The front arms of a crop-spraying drone start at the front of its frame. This piece joins one carbon arm tube to that frame. Measure from the frame's flat front face at mid-height, with y from the aircraft's centre plane.

- The face is 96 mm high. It has M6 screw ports at y = 187 and 213, and 6.6 mm holes through a 4 mm web, open behind, at y = 131 and 146; all at 40 mm above and below the middle.
- The tube is 60 mm outside and 56 inside. Its level axis crosses the face at y = 178.4 and runs 47° outward from straight ahead. The tube starts 50 mm along it and has a 3.2 mm side hole at 84 mm.
- Two 25 mm² leads and a signal cable pass from frame to tube, through an opening in the face from y = 142 to 218, 56 mm high.
- Load: 690 N upward, 882 mm along the axis.
- The same piece must fit left and right.
- 40,000 a year.

The job is to carry 690 x 0.882 = 609 N m from a round tube into a flat face at a skew angle. A die casting in A380 gives the barrel and the skewed flange in one piece, and only the seat and holes are machined.

The flange is 7 mm thick and takes eight M6. Their rows are 80 mm apart, so the upright part of the bending, 609 x cos 47° = 415 N m, puts 1.3 kN on each bolt of a row. The rest, 609 x sin 47° = 445 N m, twists the flange on the frame's face, and puts about 1.3 kN across the worst bolt.

The tube is bonded 50 mm deep in a 60.2 mm bore. Peak shear in the glue is 557,000 / (π x 30² x 50) = 3.9 MPa. An M3 hole in the side lets a screw pin the tube. Behind the seat the bore drops to 56 mm, level with the tube's inside, so the cables meet no step. At the seat's floor, where the casting's wall is about 3.7 mm and carries all the bending, the metal sees about 50 MPa.

Top and bottom are alike, so the piece turned over serves the other side.

The part in CadQuery (millimetres):

```python
"""Front root, as it lies on the left. The origin is where the tube's axis crosses the frame's face; x runs outward along the tube, z up."""

from math import cos, radians, sin, sqrt, tan
import cadquery as cq

WHEELBASE = 2330
FRONT_SWEEP = 47  # the arm's angle from the fore-and-aft line
SIDES = (-1, 1)
FRAME_X, FRAME_L, FRAME_W, FRAME_H = 85, 274, 440, 96
SIDE_W = 40
PORT_Y, PORT_Z = 13, 40  # screw ports of the side tubes
ROOT_FLANGE, ROOT_L, ROOT_SEAT, ROOT_D, ROOT_PIN = 7, 100, 50, 69, 84
ROOT_BOLT_Y = (131, 146)  # two pairs of bolts pass an arm's bending to the cross beam
STUB_D = 60
TUBE_WALL = 2
BOND = 0.2
SIDE_Y = (FRAME_W - SIDE_W) / 2
ROTOR_XY = WHEELBASE / 2 / sqrt(2)

# From the frame's end face to the rotor axis, along the arm.
ARM_REACH = (ROTOR_XY - FRAME_X - FRAME_L / 2) / cos(radians(FRONT_SWEEP))

ROOT_BOLTS = [(y, side * PORT_Z) for y in (*ROOT_BOLT_Y, SIDE_Y - PORT_Y, SIDE_Y + PORT_Y) for side in SIDES]
ROOT_EDGES = (ROOT_BOLT_Y[0] - 9, 238)
ROOT_MIDDLE = sum(ROOT_EDGES) / 2

# The frame's end face: local x from the aircraft's middle, local y up, normal out of the frame.
s, c = sin(radians(FRONT_SWEEP)), cos(radians(FRONT_SWEEP))
middle = ARM_REACH * s - ROTOR_XY
face = cq.Plane(origin=(middle * s, middle * c, 0), xDir=(s, c, 0), normal=(c, -s, 0))

# The drafted socket, cut off at the frame's face
boss_r = (ROOT_D + 1) / 2
boss_l = ROOT_L + 45
socket = (
    cq.Workplane("XY")
    .polyline([(-45, 0), (-45, boss_r), (ROOT_L, boss_r - boss_l * tan(radians(0.7))), (ROOT_L, 0)])
    .close()
    .revolve(360, (0, 0, 0), (1, 0, 0))
)
behind = cq.Workplane(face).center(ROOT_MIDDLE, 0).rect(300, 300).extrude(-150)

flange = (
    cq.Workplane(face)
    .center(ROOT_MIDDLE, 0)
    .rect(ROOT_EDGES[1] - ROOT_EDGES[0], FRAME_H)
    .extrude(ROOT_FLANGE, taper=3)
)

# The drafted bore and the bored seat of the bonded tube, with its lead-in
bore_r = STUB_D / 2 - TUBE_WALL
seat_r = (STUB_D + BOND) / 2
bore = (
    cq.Workplane("XY")
    .polyline([
        (ROOT_SEAT - 99, 0),
        (ROOT_SEAT - 99, bore_r + 100 * tan(radians(0.9))),
        (ROOT_SEAT, bore_r + tan(radians(0.9))),
        (ROOT_SEAT, seat_r),
        (ROOT_L - 0.5, seat_r),
        (ROOT_L, seat_r + 0.5),
        (ROOT_L, 0),
    ])
    .close()
    .revolve(360, (0, 0, 0), (1, 0, 0))
)

bolts = cq.Workplane(face).pushPoints(ROOT_BOLTS).circle(6.6 / 2).extrude(ROOT_FLANGE)
pin = cq.Workplane("XZ", origin=(ROOT_PIN, 35, 0)).circle(3 / 2).extrude(8)

result = socket.cut(behind).union(flange).cut(bore).cut(bolts).cut(pin)
```
